- One of two opposed fingers that grip objects up to 150 mm wide on a bomb disposal robot. It must stay parallel to the other over the whole stroke.
- Datum: the pin of the inner link.
- The outer link's pin lies 25 mm behind it and 18 mm further from the other finger. Both pins are 5 mm, hardened, and turn in the finger.
- The links run outside the finger, 20.6 mm apart.
- When the gripper is shut, the datum pin is 12 mm from the middle between the fingers. A bonded rubber pad, 3 mm thick, fills the last part of that gap.
- Force on the pad: 130 N when shut, up to 480 N when wide open, possibly at the very tip.
- Wet and dirty objects. 80 a year.

Two pins at the given spacing make the finger the fourth side of a parallelogram, which keeps it parallel. What remains to choose is the shape between the pins and the pad.

The pad's face lies 9 mm from the datum pin, so that with 3 mm of rubber the fingers just meet. It is 76 mm long and reaches 52 mm ahead of the pin. The finger is 20 mm wide, which leaves 0.3 mm to the links on each side.

From the heel it tapers to a 5 mm tip that slides under objects. Halfway out, 26 mm from the tip, it is 7 mm thick; 480 N at the tip gives 12,480/163 = 77 MPa there, which 6061-T6 carries easily. It is milled from a block, held by a carrier that is faced off last. The pin holes are 5.04 mm, and two 4 mm holes cross the body.

The model, in FreeCAD:

```python
"""Finger."""

import math

import FreeCAD as App
import Part
from FreeCAD import Vector

SLIP = 0.04
OUTER_PIVOT = (142, 42)
INNER_PIVOT = (167, 24)
PIN_D = 5
FINGER_W = 20
PAD_Y = -9
PAD_X = (-24, 52)
FINGER_HOLES = ((-12, 10), (13, -1))
FINGER_HOLE = 4


def outline(points, z):
    """A polygon; a point's third value rounds its corner."""
    corners = [Vector(x, y, z) for x, y, r in points]
    edges = []
    arcs = []
    for i, p in enumerate(corners):
        r = points[i][2]
        u = (corners[i - 1] - p).normalize()
        v = (corners[(i + 1) % len(corners)] - p).normalize()
        half = u.getAngle(v) / 2
        setback = r / math.tan(half)
        middle = p + (u + v).normalize() * (r / math.sin(half) - r)
        arcs.append((p + u * setback, middle, p + v * setback))
    for i, (start, middle, end) in enumerate(arcs):
        edges.append(Part.LineSegment(arcs[i - 1][2], start).toShape())
        edges.append(Part.Arc(start, middle, end).toShape())
    return Part.Face(Part.Wire(edges))


def drill(shape, points, d):
    return shape.cut([Part.makeCylinder(d / 2, FINGER_W, Vector(x, y, -FINGER_W / 2)) for x, y in points])


HEEL = (OUTER_PIVOT[0] - INNER_PIVOT[0], OUTER_PIVOT[1] - INNER_PIVOT[1])

# the origin lies on the inner link's pin
profile = outline([
    (PAD_X[0], PAD_Y, 1),
    (PAD_X[1], PAD_Y, 1),
    (PAD_X[1], PAD_Y + 5, 2),
    (26, -2, 10),
    (-18, HEEL[1] + 7, 5),
    (HEEL[0] - 8, HEEL[1] + 7, 6),
], -FINGER_W / 2)
finger = profile.extrude(Vector(0, 0, FINGER_W))
finger = drill(finger, [(0, 0), HEEL], PIN_D + SLIP)
finger = drill(finger, FINGER_HOLES, FINGER_HOLE)

result = finger
Part.show(result)
```
